- A shelf at the top of a humanoid's spine: it carries the head's bearing and the servo that turns the neck.
- Datum: the neck's axis and the shelf's underside; y points back.
- Spine plate: an upright face at y 56, with two 5.5 mm holes at x ±26, 6 mm above the datum.
- Servo, against the underside: M3 threads at x ±13, y 22 and 40. Its 24 mm horn rises 4 mm above the datum.
- Bearing, 25 × 37 × 7, pressed in from above with its top 12 mm above the datum. It carries the head's weight.
- Neck collar: 74 mm across, flat on top, held by M3 screws at x ±27, y 0.
- Two cables, up to 4.5 mm, pass at x ±20, y −20.
- Load: 1.5 kg of head, and 8 N m about x if the head is blocked.
- 10 a year.

Everything here depends on the bearing seat being square to the back edge, so I mill the shelf from 12 mm aluminium plate and tap that edge in a jig.

The seat is 37 mm across and 7 mm deep from above. The 5 mm left under it is bored to 34 mm, a lip that carries the head's weight through the outer ring and lets the servo's horn through. The servo's screws are sunk from above, because the collar lies flat over two of them.

Two M5 threads, 12 mm deep, enter the back edge at mid-thickness. A blocked head's 8 N m works there on only 6 mm of lever: 8 / 0.006 = 1.3 kN, or 0.67 kN a screw, about 47 MPa in an M5.

The plate is 80 mm wide and 88 mm long, with front corners rounded to 24 mm. The 7 mm cable holes keep about 6 mm of metal to the bearing seat.

CAD program (OpenSCAD, mm):

```openscad
// Neck plate.

$fn = 96;
eps = 0.01;

CLEAR = 3.4;        // M3 clearance hole
SINK = [6.5, 3.5];  // M3 counterbore: diameter, depth
LEAD_IN = 0.5;
MOUNT_T = 12;
PILOT = 2;
YOKE_BACK = 37;
OUT_Z = 21;
SPINE_Y = YOKE_BACK + OUT_Z - PILOT;
NECK_PLATE_W = 80;
NECK_PLATE_Y = -32;
NECK_SCREW_X = 26;
CORNER_R = 24;
SERVO_HOLES = [for (x = [-13, 13], y = [22, 40]) [x, y]];
NECK_BEARING = [25, 37, 7];  // bore, outside diameter, width
NECK_WAYS = [[20, -20], [-20, -20]];
NECK_WAY_D = 7;
COLLAR_SCREW_X = 27;

// A blind tapped hole along z, with the drill's room and point under the thread.
module tapped(d, pitch, depth) {
    r = (d - pitch) / 2;
    deep = depth + 2 * pitch;
    rotate_extrude()
        polygon([[0, -eps], [d / 2, -eps], [d / 2, depth], [r, depth], [r, deep], [0, deep + 0.6 * r]]);
}

// Holes along z, as tools to subtract.
module through(d, spots) {
    for (p = spots)
        translate([p.x, p.y, -1])
            cylinder(d = d, h = MOUNT_T + 2);
}

// Counterbored clearance holes, heads up.
module sunk(spots, top) {
    through(CLEAR, spots);
    for (p = spots)
        translate([p.x, p.y, top - SINK[1]])
            cylinder(d = SINK[0], h = SINK[1] + 1);
}

// A bore with a lead-in, entered at z = top.
module seat_bore(d, top, depth) {
    r = d / 2;
    rotate_extrude()
        polygon([
            [0, top + eps], [r + LEAD_IN, top + eps], [r + LEAD_IN, top],
            [r, top - LEAD_IN], [r, top - depth], [0, top - depth]
        ]);
}

module outline() {
    hull() {
        for (x = [-1, 1])
            translate([x * (NECK_PLATE_W / 2 - CORNER_R), NECK_PLATE_Y + CORNER_R])
                circle(r = CORNER_R);
        translate([-NECK_PLATE_W / 2, 0])
            square([NECK_PLATE_W, SPINE_Y]);
    }
}

difference() {
    linear_extrude(MOUNT_T) outline();

    seat_bore(NECK_BEARING[1], MOUNT_T, NECK_BEARING[2]);
    through(NECK_BEARING[1] - 3, [[0, 0]]);

    sunk(SERVO_HOLES, MOUNT_T);
    through(3, [[-COLLAR_SCREW_X, 0], [COLLAR_SCREW_X, 0]]);
    through(NECK_WAY_D, NECK_WAYS);

    for (x = [-NECK_SCREW_X, NECK_SCREW_X])
        translate([x, SPINE_Y, MOUNT_T / 2])
            rotate([90, 0, 0])
                tapped(5, 0.8, 12);
}
```
